- Job: the wearing face under the belly skid of a 5 kg drone, which lands by sliding on rough turf and grit.
- Skid: soft foam, with a flat underside 36 mm wide and 470 mm long over its half-round ends. The part must cover all of it and overhang nowhere, or grass will peel it off.
- Load: the aircraft's weight, 49 N, several times over at touch-down, together with scraping along the length.
- Mass: 15 g at most, because the aircraft is at its mass limit.
- It must stay fixed in wet grass and strong sun, and be cheap to renew.
- Four a year, plus spares.

Bare foam would tear on grit, so the sole has to be tough, smooth and thin. I choose PET sheet, 0.5 mm thick. Its area is 36 x 434 mm plus the two round ends, 166 cm², so it weighs 8.3 cm³ x 1.38 = 11.5 g. A 1 mm sheet would weigh 23 g and break the limit.

The outline is the skid's own, 36 x 470 mm with 18 mm end radii. There is no corner to lift and no edge beyond the foam. The skid's underside is flat, so the sole needs no forming. It is laser-cut and glued over its whole face, without screws whose heads would catch or whose holes would start a tear. A worn sole is peeled off and a new one cut from the same drawing.

The part in OpenSCAD (millimetres):

```openscad
// Skid sole.

$fn = 96;

SKID_W = 36;
SKID_L = 470;
SOLE_T = 0.5;

module slot(a, b, width) {
    hull()
        for (p = [a, b])
            translate(p) circle(d = width);
}

module skid_plan() {
    slot([0, -SKID_W / 2], [0, SKID_W / 2 - SKID_L], SKID_W);
}

module skid_sole() {
    linear_extrude(SOLE_T) skid_plan();
}

skid_sole();
```
